In a robot's wrist, a gear unit's output is screwed to the inside of a fork's cheek. The unit slides in sideways between two cheeks, so nothing may stand out of either joint face until it is in place. Something must then centre the two on each other.

- Datum is the joint face. The aluminium cheek is 14 mm thick there, with a 100 mm bore right through.
- The output has a recess of 100.1 mm, 5 mm deep.
- A seal of 71 mm outside diameter lies in the middle of the output. A 55 mm shaft goes in later, from outside.
- Screws and pins carry the torque.
- The wrist may run 50 K warmer than the workshop.
- Ten a year.

A fixed spigot would stop the unit from sliding in, so the centring is a loose ring, pushed in through the cheek from outside once the faces meet.

It is turned from C45 steel tube to 100.09 mm. That is a press fit in the cheek's 100 mm bore and slips into the 100.1 mm recess: the sizes leave 0.01 mm of play, and the cheek's squeeze on the ring makes that about 0.03 mm. Aluminium grows more than steel: over 50 K the bore gains about 0.055 mm on the ring, and 0.035 mm of grip is left.

Its length of 19 mm fills the 14 mm cheek and the 5 mm recess. The 80 mm bore clears the seal and lets the shaft pass, and still leaves a 10 mm wall that doesn't collapse under the press fit. Both ends have 1 mm chamfers to start it straight. It is blackened.

The model, in CadQuery:

```python
"""Centring ring. z runs outward from the wrist's centre: the joint face lies at z = 118, the outer end of the cheek's bore at z = 132."""

import cadquery as cq

PILOT = 5  # depth of the recess in the gear unit's output
POCKET_FLOOR = 132
A5_PAD = 118
CENTRING = 100
CENTRING_BORE = 80

result = (
    cq.Workplane("XY", origin=(0, 0, A5_PAD - PILOT))
    .circle((CENTRING + 0.09) / 2)
    .extrude(POCKET_FLOOR - (A5_PAD - PILOT))
    .faces("<Z or >Z")
    .edges()
    .chamfer(1)
    .cut(
        cq.Workplane("XY", origin=(0, 0, A5_PAD - PILOT))
        .circle(CENTRING_BORE / 2)
        .extrude(POCKET_FLOOR - (A5_PAD - PILOT))
    )
)
```
